Design the mount between a stirrer's controller case and the single post that holds it up. The datum is the underside of the case floor, on the post's axis.

- Post: upright 16 mm round bar, ending 6 mm below the floor.
- Case floor: 6 mm of steel in all, with three 4.5 mm screw holes on a 26 mm circle, one of them straight towards the front.
- The nut of the motor's panel socket, also under the floor, comes to 34 mm from the axis.
- The case is 245 mm high. It must withstand a 73 N push at its top from any side.
- Pressing the mains switch, 65 mm to one side, with 4 N must not turn the case.
- The wired controller is lowered onto the post near the end of assembly, by one fitter.
- Surfaces are wiped with 70% ethanol.
- Yearly need: 300.

The case must drop onto a bar and then stand firm, which asks for a close, deep bore under a flat face. I turn both from 6061-T6 bar and powder coat the outside.

The bore is 16.1 mm and 25 mm deep. Its 0.1 mm of play lets the case's top lean about 0.1/25 x 276 = 1.1 mm. Above it, 6 mm of metal with a 12 mm hole leaves a rim that rests on the post, so the weight does not hang on a screw. One M6 set screw through the side stops turning and lifting.

The push puts 73 x 245 = 17.9 N m on the joint with the floor. The front screw, 30 mm from the far edge of the contact face, then pulls with at most 17,900/30 = 600 N. The three M4 threads are 10 mm deep, which suits a 12 mm screw with 6 mm in the floor.

An outside diameter of 36 mm leaves 3 mm of metal outside these threads, about as much as between them and the bore.

The part in FreeCAD (millimetres):

```python
"""Case socket. Its lower end is at z = 0 and the underside of the case floor at z = 31, on the post's axis; the front is towards -x."""

import FreeCAD as App
import Part
from FreeCAD import Vector
from math import cos, radians, sin, tan

SLIDE = 0.1  # a clamp's bore over the bright bar that it takes
ROD_D = 16
SPIGOT_D, SPIGOT_H, SPIGOT_BORE, SPIGOT_PCD = 36, 31, 25, 26
SPIGOT_TAP, SPIGOT_DRILL = 10, 13
POST_SEAT = 12
UP = Vector(0, 0, 1)
DOWN = Vector(0, 0, -1)

SPIGOT_TIP = Vector(ROD_D / 2, 0, 12)
SPIGOT_SCREWS = [(SPIGOT_PCD / 2 * cos(radians(a)), SPIGOT_PCD / 2 * sin(radians(a))) for a in (60, 180, 300)]


def tap(tip, way, d, wall):
    """Threads through a wall, from the bore outward."""
    return Part.makeCylinder(d / 2, wall + 4, tip - way * 2, way)


def drilled(place, d, depth):
    """A blind hole that ends in the drill's point, down from place."""
    hole = Part.makeCylinder(d / 2, depth, place, DOWN)
    point = Part.makeCone(d / 2, 0, d / 2 / tan(radians(59)), place + DOWN * depth, DOWN)
    return hole.fuse(point)


def rod(d, length, edge=1):
    bar = Part.makeCylinder(d / 2, length)
    return bar.makeChamfer(edge, [e for e in bar.Edges if isinstance(e.Curve, Part.Circle)])


socket = rod(SPIGOT_D, SPIGOT_H)
socket = socket.cut(Part.makeCylinder((ROD_D + SLIDE) / 2, SPIGOT_BORE, Vector(0, 0, 0), UP))
socket = socket.cut(Part.makeCylinder(POST_SEAT / 2, SPIGOT_H, Vector(0, 0, 0), UP))
for x, y in SPIGOT_SCREWS:
    top = Vector(x, y, SPIGOT_H)
    socket = socket.cut(drilled(top, 3.3, SPIGOT_DRILL))
    socket = socket.cut(Part.makeCylinder(4 / 2, SPIGOT_TAP, top, DOWN))
socket = socket.cut(tap(SPIGOT_TIP, Vector(1, 0, 0), 6, 10))

result = socket.removeSplitter()
Part.show(result)
```
